We need the back half of a child's tabletop tablet, 30,000 a year. Datum: display centre, X across, Y up, Z forward, front half's edge at Z 0; mm.
- Edge: 224 wide from Y 73.5 to −87, then 126 at the foot. The underside's plane passes Y −113.7 and rises 12° to the rear.
- Front bosses, 5.4 across, end at Z −7: (±94.5, 37), (±33, 57), (±51.8, −91.1). Screw heads are 4.9.
- Speaker 52 square, screws 42 apart, Y 6, Z −51.
- Battery 68 × 37 × 19 at Y −82, Z −28; clamp screws (±41.2, −85), Z −38.
- Port board screws (±25, −83.5), Z −63; locating holes (±25, −90); sockets face back at Y −83.5: USB-C at X 0, 3.5 mm jack at −14, and a slide switch at 14.
- Carrying loop (the ring): stem 22 × 8.4 at Y 48, ending at Z −36; two screws 11 apart; 90 N.
- Side panels (the haunches): pegs at (±36, −78), (±25, −66); a hook 1.3 thick at Y −96.8, from X ±53.4 outward; a 7 mm plug that lines the mouth of each lower screw well.
- Ears: 3 thick, centred on Z 0, leaving the edge between (±65.6, 69.2) and (±103, 42.5).
- Depth up to 95.

It will be knocked over, and the battery must not shift.

Sockets, speaker and screws all face backward, so the shell is drawn along Z and its mould needs no slides. It is injection-moulded ABS with a 2.4 mm wall, dome and base in one.

- **Screw wells** are 5.5 mm across at the bottom for the 4.9 mm heads, and widen outward for draft.
- **The loop's pocket** has a 2 mm floor. At 45 N a screw, shear round each head is 45 / (π × 4.9 × 2) = 1.5 MPa.
- **The battery** lies in two saddles with 0.4 mm of room. Two ribs at each end run on, the upper to the side wall and the lower to the screw well, so a sideways knock passes into the shell's sides and not into a free-standing rib. Low ribs under the pack make channels for the leads.
- **The grille** has 61 holes of 2 mm, inside a round baffle that meets the speaker's seal.
- **A lip** 1 mm wide and 1.2 mm high, bevelled outside, aligns the halves. It is cut away at the ears and beside the lower front bosses.

The part in build123d (millimetres):

```python
"""Rear shell."""

import math
from functools import cache
from itertools import accumulate
from build123d import *

LEAN = 12
FLOOR_Y = -113.7
WALL = 2.4
DRAFT = 0.6
FIT = 0.1
LEAD_IN = 0.4
CREASE_R = 1.5
FACE_Z = 7
SEAM = [(0, -87), (25, -85), (52, -78.5), (79, -63.5), (96.5, -45.5), (108, -22), (112, 3), (110, 22), (103, 42), (92, 58.5), (80, 66), (60, 69.8), (30, 72.6), (0, 73.5)]
DOME = [(0, 112, 73.5, -87, 0), (9.5, 109.6, 71.3, -85.7, 0.05), (18.6, 105.7, 68.3, -83, 0.15), (27.2, 100.5, 64.7, -78.9, 0.3), (35.3, 94.2, 60.6, -73.2, 0.45),
        (42.5, 86.9, 56.1, -66.1, 0.6), (48.8, 78.7, 51.2, -57.7, 0.75), (53.9, 69.5, 45.8, -48.2, 0.88), (57.7, 59.5, 40, -38, 0.96), (60.3, 48.9, 34, -27.5, 1),
        (61.9, 37.9, 27.8, -17, 1), (62.7, 26.5, 21.4, -6.5, 1), (63, 15, 15, 3, 1)]
BASE = [(-118, 63.5, 84), (-108, 62, 84.6), (-98, 59.3, 84.2), (-88, 55.8, 82), (-78, 52.2, 76.8), (-68, 49, 68.3), (-58, 46, 56.8), (-48, 43, 42)]
PLAN = [(1.003, -0.14), (1, 0), (0.993, 0.14), (0.976, 0.28), (0.943, 0.42), (0.888, 0.56), (0.803, 0.69), (0.68, 0.81), (0.53, 0.9), (0.36, 0.96), (0.18, 0.992), (0, 1)]
SOLE_R = 4
GATE_FLAT = 0.3  # a flat for the gate under the rear shell
LIP_IN = 1.3
LIP_W = 1
LIP_H = 1.2
TAB_X = 53.4
TAB_Y = -96.8
TAB_Z = -16
TAB_T = 1.3
LINER_D, LINER_Z, LINER_TILT = 7, -42.4, (40, -59, 0)  # the plug in the screw well's mouth ends on a slant, and so does its seat
PEGS = [(36, -78, -50.5), (25, -66, -51.5)]  # X, Y, Z of the seat
PEG_HOLE = 2.6
PEG_SEAT_D = 5.2
SMALL_PILOT = 1.75
SMALL_BOSS = 4.6
LARGE_BOSS = 5.4
LARGE_HOLE = 3
WELLS = [(94.5, 37), (51.8, -91.1)]
WELLS += [(33, 57)]  # beside the ring, so that a driver passes it
WELL_D, WELL_WALL, WELL_Z = 5.5, 1.5, -7
PIN_D, PIN_HOLE, PIN_PROUD = 2, 2.3, 1.2  # pins that locate the boards and the speaker before their screws go in
COLLAR_GAP = 0.15
FOAM_LEFT = 0.7  # the share of its thickness that foam keeps when it is fitted
EAR_T = 3
EAR = [(65.6, 69.2), (73, 70.6), (81, 71.7), (88.5, 72.3), (94, 72.2), (97.6, 70.8), (99.6, 67.5), (101.1, 62), (102.4, 53), (103, 42.5)]
STEM_Y, STEM_W, STEM_H, STEM_Z, STEM_FLOOR = 48, 22, 8.4, -36, 2
CORE_PITCH = 11
SPEAKER_Y = 6
SPEAKER_Z = -51
SPEAKER_W = 52
SPEAKER_PITCH = 42
SPEAKER_FLANGE = 0.8
BAFFLE_T, SPEAKER_SEAL_T, SEAL_OUT, SEAL_IN, GRILLE_D, GRILLE_PITCH, GRILLE_RINGS = 1.6, 1.5, 51, 44, 2, 4.6, 4
SPEAKER_PIN_OFF, FORK_AT, FORK_W, FORK_SLOT = 13, (12, -44, -43), 7, (1.9, 4)  # the fork holds its lead
PORT_Y, PORT_Z, PORT_W, PORT_H, PORT_WALL = -83.5, -72, 43, 12, 1.8
PORT_BOARD = (58, 21, 1.6)
PORT_BOARD_Z = -63
PORT_SCREW_X = 25
USB = (8.9, 3.2, 9)
JACK_X = -14
JACK = (8, 8, 7, 5.6, 3.6)
SLIDE_X = 14
KNOB = (2, 2, 10)
SLIDE_TRAVEL = 2
PORT_PIN_Y = -90
PACK, PACK_Y, PACK_Z = (68, 37, 19), -82, -28
CRADLE_X = 31
CRADLE_T = 1.4
CRADLE_TOP = -58
PACK_GAP = 0.4
CLAMP_Y = -85
CLAMP_Z = -38
CLAMP_SCREW_X = 41.2
STOP_Y, STOP_RISE, STOP_RAMP, CLAMP_COLLAR_H = (-72.5, -94), 3, 1.5, 1.5  # ribs that lead a knock from the pack's ends into the side walls
CHANNEL_X, CHANNEL_Z = (6.5, 21), -20
FAR = 100
SIN, COS, TAN = (f(math.radians(LEAN)) for f in (math.sin, math.cos, math.tan))


def both(points):
    """The points and their mirror images across the middle."""
    return [(side * p[0], *p[1:]) for p in points for side in (1, -1)]


def level(z):
    return Plane.XY.offset(z)


def floor(height=0):
    up = Vector(0, COS, SIN)
    return Plane(Vector(0, FLOOR_Y, 0) + up * height, x_dir=(1, 0, 0), z_dir=up)


def post(x, y, d, tip, root):
    """A drafted round boss or pin, d across at its tip."""
    grow = abs(root - tip) * math.tan(math.radians(DRAFT))
    return Solid.make_cone(d / 2, d / 2 + grow, abs(root - tip), Plane((x, y, tip), z_dir=(0, 0, root - tip)))


def bore(x, y, d, z0, z1):
    return Solid.make_cylinder(d / 2, abs(z1 - z0), Plane((x, y, min(z0, z1))))


def pilot(x, y, d, start, end):
    """The cored hole for a tapping screw, d across at half its depth, with its lead-in."""
    depth, way = abs(end - start), Plane((x, y, start), z_dir=(0, 0, end - start))
    grow = depth / 2 * math.tan(math.radians(DRAFT))
    return Solid.make_cone(d / 2 + grow, d / 2 - grow, depth, way) + Solid.make_cone(d / 2 + 0.4, d / 2, 0.5, way)


def pin(x, y, face, root):
    """A locating pin that rises from root through a part whose far side is at face, with a pointed tip."""
    way = math.copysign(1, face - root)
    shoulder = face + way * (PIN_PROUD - 2 * LEAD_IN)
    return post(x, y, PIN_D, shoulder, root) + Solid.make_cone(PIN_D / 2, PIN_D / 2 - LEAD_IN, 2 * LEAD_IN, Plane((x, y, shoulder), z_dir=(0, 0, way)))


def rib(x, y, width, height, top):
    """A drafted rib of the rear shell, from its top back into the wall."""
    with BuildPart() as blade:
        with BuildSketch(Plane((x, y, top), x_dir=(1, 0, 0), z_dir=(0, 0, -1))):
            Rectangle(width, height)
        extrude(amount=FAR + top, taper=-DRAFT)
    return blade.part


def whole(half):
    return half + [(-x, y) for x, y in half[-2:0:-1]]


KNOTS = [0, *accumulate(math.dist(a, b) for a, b in zip(whole(SEAM), whole(SEAM)[1:] + SEAM[:1]))]


def loop(half, z=0):
    return Wire([Edge.make_spline([Vector(x, y, z) for x, y in whole(half)], periodic=True, parameters=KNOTS)])


def inset(half, by):
    curve = loop(half).edge()
    ways = [curve.tangent_at(Vector(x, y, 0)) for x, y in half]
    return [(x - by * way.Y if x else 0, y + by * way.X) for (x, y), way in zip(half, ways)]


def dome_section(half, top, bottom, share):
    _, wide, high, low, _ = DOME[0]
    units = [(x / wide, (2 * y - high - low) / (high - low)) for x, y in SEAM]
    pulls = [1 - share + share / math.hypot(u, v) for u, v in units]
    return [(u * k * half, (top + bottom) / 2 + v * k * (top - bottom) / 2) for (u, v), k in zip(units, pulls)]


@cache
def dome(wall=0):
    """The back of the head, or the room that lies one wall inside it."""
    sections = []
    for i, (depth, *row) in enumerate(DOME):
        a, b = DOME[max(i - 1, 0)], DOME[min(i + 1, len(DOME) - 1)]
        slope = math.atan2((a[1] - b[1]) / 2 + (a[2] - b[2] - a[3] + b[3]) / 4, b[0] - a[0])
        sections.append(loop(inset(dome_section(*row), wall * math.cos(slope)), wall * math.sin(slope) - depth))
    return Solid.make_loft(sections)


def base_rows(grow):
    rows = []
    for i, (y, half, depth) in enumerate(BASE):
        a, b = BASE[max(i - 1, 0)], BASE[min(i + 1, len(BASE) - 1)]
        rows.append((y, half + grow * math.hypot(1, (b[1] - a[1]) / (b[0] - a[0])), depth + grow * math.hypot(1, (b[2] - a[2]) / (b[0] - a[0]))))
    return rows


@cache
def rump(grow=0):
    """The back of the base, before the floor cuts it."""
    sections = []
    for y, half, depth in base_rows(grow):
        points = [Vector(u * half, y, -v * depth) for u, v in PLAN + [(-u, v) for u, v in PLAN[-2::-1]]]
        sections.append(Wire([Edge.make_spline(points, parameters=list(range(len(points)))), Edge.make_line(points[-1], points[0])]))
    return Solid.make_loft(sections)


def apron_outline(wall=0, z=0):
    """The base as it is cut by the seam."""
    side = Edge.make_spline([Vector(half, y, 0) for y, half, _ in base_rows(-wall)[:-2]])
    with BuildSketch(level(z)) as outline:
        with BuildLine():
            add([side, side.mirror(Plane.YZ)])
            for end in (side @ 0, side @ 1):
                Line(end, (-end.X, end.Y))
        make_face()
        split(bisect_by=Plane((0, FLOOR_Y + wall / COS, 0), z_dir=(0, 1, 0)))
        fillet(outline.vertices().group_by(Axis.Y)[0], SOLE_R - wall)
    return outline.sketch.face()


def seam_outline(wall):
    with BuildSketch() as outline:
        add(Face(loop(inset(SEAM, wall))))
        add(apron_outline(wall))
    return outline.sketch.face()


def crease(solid, head):
    """The edges where the base runs into the head."""
    skin = max(head.faces(), key=lambda f: f.geom_type != GeomType.PLANE)
    return [e for e in solid.edges() if abs((e @ 0.5).Z) > 0.1 and (e @ 0.5).Y < BASE[-1][0] and abs((e @ 0.5).X) > 1 and skin.distance_to(e @ 0.5) < 0.01 and abs((e @ 0.5).Z) != FACE_Z]


@cache
def rear_body(wall=0):
    """Dome and base as one: the skin, or the room inside it."""
    with BuildPart() as body:
        add(rump(-wall))
        split(bisect_by=floor(wall))
        sole = body.faces().filter_by(floor()).sort_by(SortBy.AREA)[-1]
        fillet(sole.edges().sort_by(SortBy.LENGTH)[-1], SOLE_R - wall)
        split(bisect_by=Plane.XY, keep=Keep.BOTTOM)
        add(dome(wall))
        if not wall:
            fillet(crease(body.part, dome()), CREASE_R)
    return body.part


def ear_notches(gap=FIT):
    """Where the ears pass through the seam."""
    left, low = EAR[0][0] - gap, EAR[-1][1] - gap
    with BuildPart() as notches:
        with BuildSketch():
            Polygon((left, 59), (86, 56), (89, low), (115, low), (115, 80), (left, 80), align=None)
        extrude(amount=EAR_T / 2 + gap, both=True)
        mirror(about=Plane.YZ)
    return notches.part


def pocket(y, width, height, tip, root):
    """A drafted slot-shaped pocket or tub on the middle line, width x height at its tip."""
    with BuildPart() as shape:
        with BuildSketch(Plane((0, y, tip), x_dir=(1, 0, 0), z_dir=(0, 0, root - tip))):
            SlotOverall(width, height)
        extrude(amount=abs(root - tip), taper=-1)
    return shape.part


def ring_pocket(grow=0):
    return pocket(STEM_Y, STEM_W + 2 * (FIT + grow), STEM_H + 2 * (FIT + grow), STEM_Z + grow, -FAR)


def port_pocket(grow=0):
    return pocket(PORT_Y, PORT_W + 2 * grow, PORT_H + 2 * grow, PORT_Z + grow, -FAR)


def wells(grow=0, floor_t=WALL):
    return [post(x, y, WELL_D + 2 * grow, WELL_Z - floor_t, -FAR) for x, y in both(WELLS)]


def liner(grow=0):
    """The plug on the left haunch's inside that lines the mouth of the screw well, or its seat in the shell."""
    with BuildPart() as plug:
        add(post(*WELLS[1], LINER_D + 2 * grow, TAB_Z, -FAR))
        split(bisect_by=Plane((*WELLS[1], LINER_Z)).rotated(LINER_TILT).offset(grow), keep=Keep.BOTTOM)
    return plug.part


def tab_rib(front, grow=0):
    """The rib under the left haunch's toe, or its slot in the shell."""
    with BuildPart() as tab:
        with BuildSketch(level(front)):
            with Locations((TAB_X - grow, TAB_Y)):
                Rectangle(10, TAB_T + 2 * grow, align=(Align.MIN, Align.CENTER))
        extrude(amount=-FAR / 2, taper=-DRAFT)
    return tab.part


def tab_slots():
    slot = tab_rib(TAB_Z + 2 * FIT, 2 * FIT)
    return [slot, slot.mirror(Plane.YZ)]


def speaker_screws():
    return [(x * SPEAKER_PITCH / 2, SPEAKER_Y + y * SPEAKER_PITCH / 2) for x in (1, -1) for y in (1, -1)]


def speaker_pins():
    out = (SPEAKER_W + PIN_HOLE) / 2
    return both([(out, SPEAKER_Y + SPEAKER_PIN_OFF)]) + [(-SPEAKER_PIN_OFF, SPEAKER_Y + side * out) for side in (1, -1)]


def cradle():
    """At each end of the pack: a saddle, two end stops, a tie to the clamp's boss, and the walls of the leads' channels."""
    end, back, top, wall = PACK[0] / 2 + PACK_GAP, PACK_Z - PACK[2] / 2 - PACK_GAP, PACK_Z + STOP_RISE, WELLS[1][0]
    under = PACK_Y - PACK[1] / 2 - PACK_GAP
    with BuildPart() as saddle:
        add(rib(CRADLE_X, (FLOOR_Y + CRADLE_TOP) / 2, CRADLE_T, CRADLE_TOP - FLOOR_Y, PACK_Z))
        with BuildSketch(Plane.YZ.offset(CRADLE_X)):
            with Locations((PACK_Y, PACK_Z + PACK_GAP)):
                SlotOverall(PACK[1] + 2 * PACK_GAP, PACK[2] + 2 * PACK_GAP)
        extrude(amount=2 * CRADLE_T, both=True, mode=Mode.SUBTRACT)
    with BuildPart() as ribs:
        add([rib((CRADLE_X + wall) / 2, y, wall - CRADLE_X, CRADLE_T, top) for y in STOP_Y])
        with BuildSketch(Plane.XZ):
            Polygon((0, back), (end - 1.5 * FIT, back), (end, top - STOP_RAMP), (end + STOP_RAMP, top), (0, top), align=None)
        extrude(amount=FAR, mode=Mode.SUBTRACT)
        add(saddle.part)
        add(rib((CRADLE_X + CLAMP_SCREW_X) / 2, CLAMP_Y, CLAMP_SCREW_X - CRADLE_X, CRADLE_T, CLAMP_Z - CLAMP_COLLAR_H - 1))
        add([rib(x, (FLOOR_Y + under) / 2, CRADLE_T, under - FLOOR_Y, CHANNEL_Z) for x in CHANNEL_X])
        mirror(about=Plane.YZ)
    return ribs.part


def wire_fork():
    x, y, top = FORK_AT
    half, floor_z = FORK_SLOT[0] / 2, top - FORK_SLOT[1]
    with BuildPart() as fork:
        add(rib(x, y, FORK_W, CRADLE_T, top))
        with BuildSketch(Plane.XZ.offset(-y)):
            with Locations((x, 0)):
                Polygon((half, floor_z), (half, top - 1), (half + 1, top), (-half - 1, top), (-half, top - 1), (-half, floor_z), align=None)
        extrude(amount=CRADLE_T, both=True, mode=Mode.SUBTRACT)
    return fork.part


def lip():
    """Aligns the shells; its outer edge is bevelled to lead in."""
    steps = ((LIP_IN, 0), (LIP_IN, LIP_H - LEAD_IN), (LIP_IN + LEAD_IN, LIP_H))
    with BuildPart() as band:
        loft([Pos(0, 0, z) * seam_outline(by) for by, z in steps], ruled=True)
        extrude(seam_outline(LIP_IN + LIP_W), amount=2 * LIP_H, both=True, mode=Mode.SUBTRACT)
    return band.part


@cache
def make_rear_shell():
    bosses = [(x, y, SPEAKER_Z, 6.6) for x, y in speaker_screws()]
    bosses += [(x, y, PORT_BOARD_Z, 6.5) for x, y in both([(PORT_SCREW_X, PORT_Y)])]
    bosses += [(x, y, CLAMP_Z, 13.5) for x, y in both([(CLAMP_SCREW_X, CLAMP_Y)])]
    with BuildPart() as room:
        add(rear_body(WALL))
        add(wells(WELL_WALL, 0), mode=Mode.SUBTRACT)
        add([ring_pocket(STEM_FLOOR), port_pocket(PORT_WALL)], mode=Mode.SUBTRACT)
        add([post(x, y, SMALL_BOSS, tip, -FAR) for x, y, tip, _ in bosses], mode=Mode.SUBTRACT)
        add([post(x, y, PEG_SEAT_D, z, -FAR) for x, y, z in both(PEGS)], mode=Mode.SUBTRACT)
        add([cradle(), wire_fork()], mode=Mode.SUBTRACT)
        add([pin(x, y, SPEAKER_Z + SPEAKER_FLANGE + 1, -FAR) for x, y in speaker_pins()], mode=Mode.SUBTRACT)
        add([pin(x, y, PORT_FRONT, -FAR) for x, y in both([(PORT_SCREW_X, PORT_PIN_Y)])], mode=Mode.SUBTRACT)
        # baffle round the grille
        with BuildSketch(Plane.YZ.shift_origin((0, SPEAKER_Y, SPEAKER_Z - SPEAKER_SEAL_T * FOAM_LEFT))):
            with Locations(((SEAL_OUT + SEAL_IN) / 4, 0)):
                Trapezoid(BAFFLE_T + 0.4, 15, 90 - 0.75, align=(Align.CENTER, Align.MAX))
        revolve(axis=Axis((0, SPEAKER_Y, 0), (0, 0, 1)), mode=Mode.SUBTRACT)
    with BuildPart() as shell:
        add(rear_body())
        split(bisect_by=Plane((0, FLOOR_Y + GATE_FLAT, 0), z_dir=(0, 1, 0)))
        add(room.part, mode=Mode.SUBTRACT)
        add(lip())
        add(ear_notches(), mode=Mode.SUBTRACT)
        add([*wells(), *tab_slots(), ring_pocket(), port_pocket()], mode=Mode.SUBTRACT)
        # seats of the haunches' liners, and room beside the wall for the front shell's lower bosses
        add([liner(FIT), liner(FIT).mirror(Plane.YZ)], mode=Mode.SUBTRACT)
        add([post(x, y, LARGE_BOSS + 2 * COLLAR_GAP, WELL_Z, 2 * LIP_H) for x, y in both([WELLS[1]])], mode=Mode.SUBTRACT)
        add([bore(x, y, LARGE_HOLE, WELL_Z + 1, WELL_Z - WALL - 1) for x, y in both(WELLS)], mode=Mode.SUBTRACT)
        add([bore(x, y, LARGE_HOLE, STEM_Z - 1, STEM_Z + STEM_FLOOR + 1) for x, y in both([(CORE_PITCH / 2, STEM_Y)])], mode=Mode.SUBTRACT)
        add([post(x, y, PEG_HOLE, z + 1, -FAR) for x, y, z in both(PEGS)], mode=Mode.SUBTRACT)
        add([pilot(x, y, SMALL_PILOT, tip, tip - depth) for x, y, tip, depth in bosses], mode=Mode.SUBTRACT)
        # speaker grille
        with BuildSketch(Plane((0, SPEAKER_Y, SPEAKER_Z))):
            Circle(GRILLE_D / 2)
            for ring in range(1, GRILLE_RINGS + 1):
                with PolarLocations(ring * GRILLE_PITCH, 6 * ring):
                    Circle(GRILLE_D / 2)
        extrude(amount=-FAR / 4, mode=Mode.SUBTRACT)
        # openings of the port strip
        with BuildSketch(Plane((0, PORT_Y, PORT_Z - 1))):
            SlotOverall(USB[0] + 0.6, USB[1] + 0.6)
            with Locations((JACK_X, 0)):
                Circle(JACK[3] / 2 + 0.3)
            with Locations((SLIDE_X, 0)):
                RectangleRounded(KNOB[0] + SLIDE_TRAVEL + 1, KNOB[1] + 0.8, 0.4)
        extrude(amount=PORT_WALL + 2, mode=Mode.SUBTRACT)
    return shell.part


PORT_FRONT = PORT_BOARD_Z + PORT_BOARD[2]

result = make_rear_shell()
```
